Job: join a hydraulic cylinder's rod to the pin on a forklift's mast. The pin's axis is the datum.

1. The pin is 30 mm f7, in a fork with a 38 mm gap that is open for 45 mm beyond the pin.
2. A bought bronze bush, 30 x 34 x 30 mm, runs on the pin. It has a grease hole at half its length, which may end up facing any way.
3. Grease comes from an M6 nipple with a 5.5 mm thread, standing 10.5 mm high, within reach from beyond the pin.
4. The rod is S355, 30 mm in diameter. It ends 48 mm from the datum, with a 7.9 mm pilot 8 mm long. The joint is permanent.
5. Push is 69.3 kN and pull 56.5 kN, for 50,000 cycles of both.
6. 2,000 are needed each year.

A ring that flows into a round neck suits forging, and this number pays for the dies. The steel is S355, to weld to the rod. Only the faces, bore, neck's end, pilot hole and nipple's seat are machined.

The ring is 64 mm across and faced to 35 mm, 3 mm less than the fork's gap. In pull its two sides average less than 60 MPa. The 34 mm seat is bored after welding, square to the rod. A ring groove in it, 6 mm wide, feeds the bush's hole wherever that lies.

Full load in both directions makes the weld decisive for life. The neck therefore ends in two 45° bevels with a 2 mm land between them, so the weld can fuse the whole section from both sides. An 8 mm hole takes the rod's pilot.

The nipple sits on a flat 27° off the rod's line, on the far side of the pin. Its tip is 38 mm beyond the pin.

The part in CadQuery (millimetres):

```python
"""Rod eye."""

import math
import cadquery as cq

ROD_D = 30
EDGE = 0.5  # broken edges
BUSH_OD, BUSH_L, GREASE_HOLE = 34, 30, 5
GREASE_RING_D, GREASE_RING_W = 36, 6  # ring groove in the rod eye's seat: the bush's hole is fed however it is turned
SEAT_LEAD = 1  # length of the seats' lead-in cones
PILOT_HOLE = 8
PILOT_L = 8
EYE_D, EYE_T, EYE_MOUTH = 64, 35, 39
EYE_DRAFT, EYE_CROWN = 3.5, 5  # of the rim, and its radius at the parting
EYE_LEAD_ANGLE = 30  # of the bush's lead-in, which is milled
EYE_STOCK = 1.5  # on the faces, cut away
NECK_END, NECK_START, NECK_SWELL, NECK_ROOT = 48, 42, 32, 20  # from the pin
NECK_W, NECK_T, NECK_BLEND = 44, 32, 3  # from its swell to its root
NECK_LAND = 2  # between two 45 degree bevels: a K butt, ISO 9692-1, welded right through
NIPPLE_ANGLE, NIPPLE_SEAT, NIPPLE_SEAT_D = -27, 31, 10
NIPPLE_D = 6
NIPPLE_TAP_L = 9


def half_section(*corners):
    """Half a section through the axis, from (diameter, z) corners."""
    points = [(d / 2, z) for d, z in corners]
    return cq.Sketch().polygon(points + points[:1])


def flare(angle):
    """What a lead-in adds to the diameter of a bush's seat."""
    return 2 * SEAT_LEAD * math.tan(math.radians(angle))


def nipple_hole(angle, radius):
    """Spot face, thread and grease way."""
    seat = cq.Workplane("YZ", origin=(radius, 0, 0))
    return (
        seat.circle(NIPPLE_SEAT_D / 2).extrude(radius)
        .union(cq.Workplane(seat.plane).circle(NIPPLE_D / 2).extrude(NIPPLE_TAP_L, both=True))
        .union(cq.Workplane(seat.plane).circle(GREASE_HOLE / 2).extrude(radius, both=True))
        .rotate((0, 0, 0), (0, 0, 1), angle)
    )


def rod_eye_forging():
    half = EYE_T / 2 + EYE_STOCK
    face_d = EYE_D - 2 * half * math.tan(math.radians(EYE_DRAFT))
    ring = half_section((0, -half), (face_d, -half), (EYE_D, 0), (face_d, half), (0, half))
    ring = ring.vertices(">X").fillet(EYE_CROWN)
    neck = (
        cq.Workplane("YZ", origin=(-NECK_START, 0, 0))
        .circle(ROD_D / 2)
        .workplane(offset=NECK_START - NECK_SWELL)
        .ellipse(NECK_W / 2, NECK_T / 2)
        .workplane(offset=NECK_SWELL - NECK_ROOT)
        .ellipse(NECK_W / 2, NECK_T / 2)
        .loft()
    )
    # the seam between the neck and the rim
    seam = cq.selectors.BoxSelector(
        (-NECK_SWELL, -EYE_D, -EYE_T), (0, EYE_D, EYE_T), boundingbox=True
    )
    stub = (
        cq.Workplane("YZ", origin=(-NECK_START, 0, 0))
        .circle(ROD_D / 2)
        .extrude(NECK_START - NECK_END - NECK_LAND)
    )
    # the two bevels meet beyond the land
    tip = -NECK_END - NECK_LAND / 2
    reach = 2 * EYE_D
    bevels = (
        cq.Workplane("XZ")
        .polyline([(tip, 0), (tip + reach, -reach), (tip + reach, reach)])
        .close()
        .extrude(EYE_D, both=True)
    )
    return (
        cq.Workplane("XZ")
        .placeSketch(ring)
        .revolve(360, (0, 0, 0), (0, 1, 0))
        .union(neck)
        .edges(seam)
        .fillet(NECK_BLEND)
        .union(stub)
        .intersect(bevels)
    )


seat_mouth_d = BUSH_OD + flare(EYE_LEAD_ANGLE)
bore = half_section(
    (0, -EYE_T / 2),
    (EYE_MOUTH, -EYE_T / 2),
    (EYE_MOUTH, -BUSH_L / 2),
    (seat_mouth_d, -BUSH_L / 2),
    (BUSH_OD, -BUSH_L / 2 + SEAT_LEAD),
    (BUSH_OD, -GREASE_RING_W / 2),
    (GREASE_RING_D, -GREASE_RING_W / 2),
    (GREASE_RING_D, GREASE_RING_W / 2),
    (BUSH_OD, GREASE_RING_W / 2),
    (BUSH_OD, BUSH_L / 2 - SEAT_LEAD),
    (seat_mouth_d, BUSH_L / 2),
    (EYE_MOUTH, BUSH_L / 2),
    (EYE_MOUTH, EYE_T / 2),
    (0, EYE_T / 2),
)

eye = (
    rod_eye_forging()
    .intersect(cq.Workplane("XY").box(2 * NECK_END, 2 * EYE_D, EYE_T))
    .copyWorkplane(cq.Workplane("ZY", origin=(-NECK_END, 0, 0)))
    .pushPoints([(0, 0)])
    .cskHole(PILOT_HOLE, PILOT_HOLE + 2 * EDGE, 90, PILOT_L + EDGE)
    .cut(cq.Workplane("XZ").placeSketch(bore).revolve(360, (0, 0, 0), (0, 1, 0)))
    .cut(nipple_hole(NIPPLE_ANGLE, NIPPLE_SEAT))
)

result = eye
```
